We need the piece that carries the sensor cap over the upper motor of a small helicopter drone. Heights are from the upper rotor's plane, on its axis.

- Below: the motor's fixed flange, 44 mm across, top at 26.2. It has three M2.5 threads at 19 mm radius (90, 210, 330°) and six 5 mm air holes at 13.5 mm radius, every 60° from 0°. A slot for the motor's leads runs through it at 270°, from the mast to the edge, 3.25 mm wide at the top.
- The mast nut, 18.5 mm over corners, stands up through the middle, from 28. The mast is hollow: its 7 mm bore takes in the motor's leads through a slot in its side, and opens under the cap for the sensors' two cables.
- Turning inside: a bell 48 mm across up to 21.5, and a hub 52 mm across up to 9. Turning below: the rotor's arms, up to 4.
- Outside: a cap of 70 mm with a 1.8 mm wall. Its rim ends at 8.2; three M2 screws enter at height 24, at the same angles. The seal is a 64 x 1.5 O-ring.
- On top: a sensor tray at 28.9.

Warm air from the holes must get out below without reaching the sensors. Cap and sensors weigh about 50 g, or 15 N at launch. It works in rain. 100 a year.

The piece has to join a flange to a cap, seal one side and vent the other, so I make it a cup that is open below. It is turned from 6061, which gives the O-ring a smooth groove and the screws real threads; the airways are milled.

A recess 1 mm deep centres it on the flange. Six slots, 8 mm wide, start over the air holes and run out to 27 mm radius, past the flange's edge at 22. There the air turns down between bell and wall. Above the slots 1.2 mm of metal stays closed, and a 19 mm bore passes the nut. But that bore also uncovers the inner end of the flange's lead slot, 3.25 mm wide, and the mast's 7 mm bore is open too: left so, both would let warm air reach the sensors. I close them with neutral-cure silicone. Before the plate goes on, the lead slot is filled above the leads, from the mast out to 12 mm radius, by a thin nozzle that goes into the 1.8 mm under the nut; it is wiped flush with the flange's top, so that the plate lies flat. The mast's upper end is filled 5 mm deep round the sensors' cables, once they are through. The silicone cures for two days before the cap goes on, and has to be cut out to change a lead or a cable.

The wall is 1.25 mm thick, but 3.05 mm in a band round the M2 threads. The cap stands on a lip at the bottom. The groove leaves 1.2 mm to the cap's wall, which squeezes the 1.5 mm cord by a fifth.

The part in FreeCAD (millimetres):

```python
"""Cap plate. A cup over the upper motor that carries the cap. It is open below: air from the hub's vents passes the winding, and leaves along its wall"""

import math
import FreeCAD as App
import Part
from FreeCAD import Vector

WALL = 1.8
CAP_D = 70
CAP_BOTTOM = 7
FLANGE_D = 44
FLANGE_TOP = 26.2
FLANGE_SCREW_R, FLANGE_TURNS = 19, (90, 210, 330)
SEAT_VENT_TURNS = range(0, 360, 60)
SEAL_W = 2
SEAL_DEPTH = 1.2
CAP_PLATE_T, CAP_PLATE_BORE, CAP_LIP, CAP_SCREW_Z, CAP_SEAL_Z, CAP_TURNS = 2.7, 19, 1.2, 24, 29, (90, 210, 330)  # the bore passes the mast nut; silicone closes the end of the lead slot that it uncovers
CAP_SPIGOT = CAP_D / 2 - WALL - 0.15
CAP_CUP_R, CAP_BAND_R, CAP_PILOT = 31.8, 30, 1  # inside the cap plate: its wall, and the band that takes the screws
AIRWAY_W, AIRWAY_H, AIRWAY_R = 8, 1.5, (14.5, 23)  # over each of the stator seat's vents, out past its flange
CLEAR = {2: 2.4, 2.5: 2.9, 3: 3.4}
UP = Vector(0, 0, 1)


def polar(r, turn, z=0):
    return Vector(r * math.cos(math.radians(turn)), r * math.sin(math.radians(turn)), z)


def broken(corners):
    """A closed outline; a corner with a third number is chamfered by it."""
    points = []
    for k, c in enumerate(corners):
        for n in (corners[k - 1], corners[(k + 1) % len(corners)]) if len(c) > 2 else ():
            f = c[2] / math.dist(c[:2], n[:2])
            points.append((c[0] + (n[0] - c[0]) * f, c[1] + (n[1] - c[1]) * f))
        points += [c] * (len(c) == 2)
    return points


def section(corners):
    """The half section (radius, height) of a turned piece."""
    points = [Vector(r, 0, z) for r, z in broken(corners)]
    return Part.Face(Part.makePolygon(points + points[:1]))


def slot(r1, r2, width, z, height):
    """A round-ended slot along x, from centre to centre."""
    h = width / 2
    outline = Part.Wire([
        Part.LineSegment(Vector(r1, -h, z), Vector(r2, -h, z)).toShape(),
        Part.Arc(Vector(r2, -h, z), Vector(r2 + h, 0, z), Vector(r2, h, z)).toShape(),
        Part.LineSegment(Vector(r2, h, z), Vector(r1, h, z)).toShape(),
        Part.Arc(Vector(r1, h, z), Vector(r1 - h, 0, z), Vector(r1, -h, z)).toShape(),
    ])
    return Part.Face(outline).extrude(Vector(0, 0, height))


CAP_SEAL_R, CAP_PLATE_TOP = CAP_D / 2 - WALL - SEAL_DEPTH, CAP_SEAL_Z + 2.5
CAP_BAND_Z, CAP_ROOF = CAP_SCREW_Z - 2.5, FLANGE_TOP - CAP_PILOT
CAP_PLATE_SECTION = [
    (CAP_CUP_R, CAP_BOTTOM, 0.3), (CAP_D / 2, CAP_BOTTOM, 0.3), (CAP_D / 2, CAP_BOTTOM + CAP_LIP), (CAP_SPIGOT, CAP_BOTTOM + CAP_LIP),
    (CAP_SPIGOT, CAP_SEAL_Z - SEAL_W / 2), (CAP_SEAL_R, CAP_SEAL_Z - SEAL_W / 2), (CAP_SEAL_R, CAP_SEAL_Z + SEAL_W / 2), (CAP_SPIGOT, CAP_SEAL_Z + SEAL_W / 2),
    (CAP_SPIGOT, CAP_PLATE_TOP, 0.5), (30.2, CAP_PLATE_TOP, 0.3), (30.2, FLANGE_TOP + CAP_PLATE_T), (CAP_PLATE_BORE / 2, FLANGE_TOP + CAP_PLATE_T),
    (CAP_PLATE_BORE / 2, FLANGE_TOP), (FLANGE_D / 2 + 0.05, FLANGE_TOP), (FLANGE_D / 2 + 0.05, CAP_ROOF, 0.3), (CAP_BAND_R, CAP_ROOF),
    (CAP_BAND_R, CAP_BAND_Z), (CAP_CUP_R, CAP_BAND_Z)]

plate = section(CAP_PLATE_SECTION).revolve(Vector(0, 0, 0), UP, 360)

airway = slot(AIRWAY_R[0], AIRWAY_R[1], AIRWAY_W, CAP_ROOF, CAP_PILOT + AIRWAY_H)
cuts = [airway.rotated(Vector(0, 0, 0), UP, t) for t in SEAT_VENT_TURNS]
for t in FLANGE_TURNS:
    cuts.append(Part.makeCylinder(CLEAR[2.5] / 2, CAP_PLATE_T, polar(FLANGE_SCREW_R, t, FLANGE_TOP), UP))
for t in CAP_TURNS:
    # from 1 mm outside the spigot to 0.2 mm inside the band
    cuts.append(Part.makeCylinder(2 / 2, CAP_SPIGOT - CAP_BAND_R + 1.2, polar(CAP_SPIGOT + 1, t, CAP_SCREW_Z), polar(-1, t)))

result = plate.cut(cuts).removeSplitter()
Part.show(result)
```
